- Needed: 10,000 a year of the wheel for a servo's second reduction, about 4.5:1, at up to 1,230 rpm in grease.
- Heights are from the gearbox deck below the wheel.
- Driver at 9.3 mm centres: 11 teeth, module 0.3, 20° pressure angle, profile shift +0.75; full teeth from −0.3 to 2.1 mm.
- On the wheel's own axis a fixed boss, 5.4 mm in diameter, rises to 1.9 mm. A bush flange, 4 mm in diameter, tops it at 2.2 mm.
- The wheel is fixed on a pinion with 9 teeth, module 0.4, 25°, shift +0.42, ground down to 3.9 mm diameter from 2.3 to 3.6 mm. It passes on 0.64 N·m at stall.
- Room: 15.8 mm in diameter. Another wheel turns below −0.3 mm and one above 3.9 mm. A fixed plate lies above 2.2 mm, from 4.3 mm off the axis outward.

The boss stands where the wheel's middle would be, so the wheel is shaped like a hat. Its toothed rim runs low around the boss, and a hub rises over it to reach the pinion.

Fifty teeth at module 0.3 give 4.55:1 and a tip diameter of 15.5 mm. The face is 1.6 mm, from 0.3 to 1.9 mm above the deck, which stays 0.3 mm under the plate. The tooth load is 0.64 N·m/7.62 mm = 84 N.

The hub is 7.6 mm across and clears the plate's edge by 0.5 mm. Its hollow, 6 mm wide and 2 mm deep, clears the boss by 0.3 mm all round. The remaining 1.3 mm has a toothed hole that presses on the pinion's stub. The torque bears on its nine flanks at about 70 MPa, so it doesn't depend on friction.

The steel is 420 stainless: turned with its hollow hub, broached, hobbed and hardened. A 0.4 mm fillet joins hub and rim.

CAD program (build123d, mm):

```python
"""Second gear wheel; z = 0 is its underside, 0.3 mm above the gearbox deck."""

import math
from collections import namedtuple
from build123d import *

LEAD_IN = 0.3
Gear = namedtuple("Gear", "module teeth shift addendum pressure backlash")  # the backlash comes off each tooth
FAST, STRONG = (20, 0.025), (25, 0.015)
WHEEL_2 = Gear(0.3, 50, -0.22, 1, *FAST)
PINION_2 = Gear(0.4, 9, 0.42, 0.9, *STRONG)
HOB_CORNER = 0.25
FACE_2 = 1.6
STUB_2 = 3.9
HUB_D, HUB_H, HUB_FILLET, HOLLOW_D, HOLLOW_H = 7.6, 3.3, 0.4, 6, 2  # the hub, which sits over the fixed boss
STUB_PRESS = 0.02
ON_BASE = (Align.CENTER, Align.CENTER, Align.MIN)


def rim(part, z):
    """The edges of a part that lie at one height."""
    return part.edges().filter_by(lambda e: abs(e.bounding_box().min.Z - z) + abs(e.bounding_box().max.Z - z) < 1e-4)


def ring_edge(part, x, diameter, z):
    """The round edge of a bore or boss about (x, 0) at one height."""
    return rim(part, z).filter_by(GeomType.CIRCLE).filter_by(lambda e: abs(e.radius - diameter / 2) + abs(e.arc_center.X - x) + abs(e.arc_center.Y) < 1e-4)


def tip_radius(gear):
    return gear.module * (gear.teeth / 2 + gear.shift + gear.addendum)


def root_radius(gear):
    return gear.module * (gear.teeth / 2 + gear.shift - 1.25)


def flank(gear, outer):
    """(radius, half the tooth's angle) from the root circle out to a radius: the fillet that the hob's corner leaves, then the involute."""
    pitch, corner, pressure = gear.module * gear.teeth / 2, HOB_CORNER * gear.module, math.radians(gear.pressure)
    half = gear.module * (math.pi / 4 + gear.shift * math.tan(pressure)) - gear.backlash / 2
    deep = pitch - root_radius(gear) - corner
    aside = half + deep * math.tan(pressure) + corner / math.cos(pressure)
    points = []
    for lean in map(math.radians, (0, 20, 40, 58)):
        across, up = deep * math.tan(lean) + corner * math.sin(lean), pitch - deep - corner * math.cos(lean)
        points.append((math.hypot(across, up), (aside + deep * math.tan(lean)) / pitch - math.atan2(across, up)))
    base = pitch * math.cos(pressure)
    start = max(base, points[-1][0])
    for radius in (start + (outer - start) * k / 4 for k in (1, 2, 3, 4)):
        roll = math.acos(base / radius)
        points.append((radius, half / pitch + math.tan(pressure) - pressure - math.tan(roll) + roll))
    return points


def toothed(gear, outer):
    """A spur gear's outline out to a radius, with a tooth on +x."""
    side, pitch = flank(gear, outer), 2 * math.pi / gear.teeth
    at = lambda radius, angle: (radius * math.cos(angle), radius * math.sin(angle))
    rising, falling = [at(r, -half) for r, half in side], [at(r, half) for r, half in reversed(side)]
    root, root_half = side[0]
    with BuildLine() as tooth:
        Spline(*rising)
        ThreePointArc(rising[-1], (outer, 0), falling[0])
        Spline(*falling)
        ThreePointArc(falling[-1], at(root, pitch / 2), at(root, pitch - root_half))
    with BuildSketch() as outline:
        make_face([place * edge for place in PolarLocations(0, gear.teeth) for edge in tooth.edges()])
    return outline.sketch


with BuildPart() as part:
    extrude(toothed(WHEEL_2, tip_radius(WHEEL_2)), FACE_2)
    Cylinder(HUB_D / 2, HUB_H, align=ON_BASE)
    chamfer(rim(part, HUB_H), LEAD_IN)
    fillet(ring_edge(part, 0, HUB_D, FACE_2), HUB_FILLET)
    Cylinder(HOLLOW_D / 2, HOLLOW_H, align=ON_BASE, mode=Mode.SUBTRACT)
    extrude(toothed(PINION_2, (STUB_2 - STUB_PRESS) / 2), HUB_H, mode=Mode.SUBTRACT)

result = part.part
```
